Slides in a small bioprinter are warmed from below by a flat plate that also sets their level. A tray 125 x 122 mm rests on top with a load of 3 N, and nothing fixed in the plate may stand proud where it is wiped. A self-adhesive foil heater, 108 x 130 mm, covers the middle of the underside and runs at up to 60 °C. The plate floats on four springs with 10 mm seats, at x ±59 and y ±73.5 mm from its middle, and M3 screws from above pull it down to level it. A plastic frame made to suit the plate's edges locates the tray, and must fit one way round only. Spilt gel is wiped off with alcohol. Make 50 a year.

The plate has to spread heat and stay flat under a light load. Aluminium 5052 does both, resists wiping without paint, and is laser-cut from sheet and then countersunk.

It measures 130 x 160 mm. That covers the tray and puts the four screws outside the heater, with 6 mm from their axes to the side edges and 6.5 mm to the ends, enough for the 10 mm spring seats.

For wiping, the screw heads must lie flush, and this sets the thickness. A countersink of 6.72 mm over a 3.4 mm hole is (6.72 - 3.4) / 2 = 1.66 mm deep. Sheet of 1.5 mm would be cut right through. At 2.5 mm, 0.84 mm of straight hole remains under the cone, and the plate weighs about 140 g.

One notch, 20.8 mm wide and 2.4 mm deep, is cut in the middle of the rear edge. A key on the locating frame drops into it, so the frame cannot be fitted back to front. The outer corners are rounded to 1 mm.

CAD program (FreeCAD, mm):

```python
"""Bed plate."""

import FreeCAD as App
import Part
from FreeCAD import Vector

M3_CLEAR = 3.4
CSK_D = 6.72                             # ISO 10642 M3
BED_W = 130
BED_L = 160
BED_T = 2.5                                                      # thick enough for its countersinks
LEVEL_SCREWS = [(x, y) for x in (-59, 59) for y in (-73.5, 73.5)]
KEY_W = 20
KEY_L = 2
KEY_PLAY = 0.4


def about(size, middle=0):
    return middle - size / 2, middle + size / 2


def block(xs, ys, zs, r=0):
    """A block between bounds; r rounds the edges that run along z."""
    box = Part.makeBox(xs[1] - xs[0], ys[1] - ys[0], zs[1] - zs[0], Vector(xs[0], ys[0], zs[0]))
    if r:
        box = box.makeFillet(r, [e for e in box.Edges if e.BoundBox.ZLength > 1])
    return box


plate = block(about(BED_W), about(BED_L), (-BED_T, 0), r=1)
plate = plate.cut(block(about(KEY_W + 2 * KEY_PLAY), about(2 * (KEY_L + KEY_PLAY), BED_L / 2), (-BED_T, 0), r=0.5))

csk_depth = (CSK_D - M3_CLEAR) / 2       # 90 degree countersink
for x, y in LEVEL_SCREWS:
    plate = plate.cut(Part.makeCylinder(M3_CLEAR / 2, BED_T, Vector(x, y, -BED_T)))
    plate = plate.cut(Part.makeCone(M3_CLEAR / 2, CSK_D / 2, csk_depth, Vector(x, y, -csk_depth)))

result = plate.removeSplitter()
Part.show(result)
```
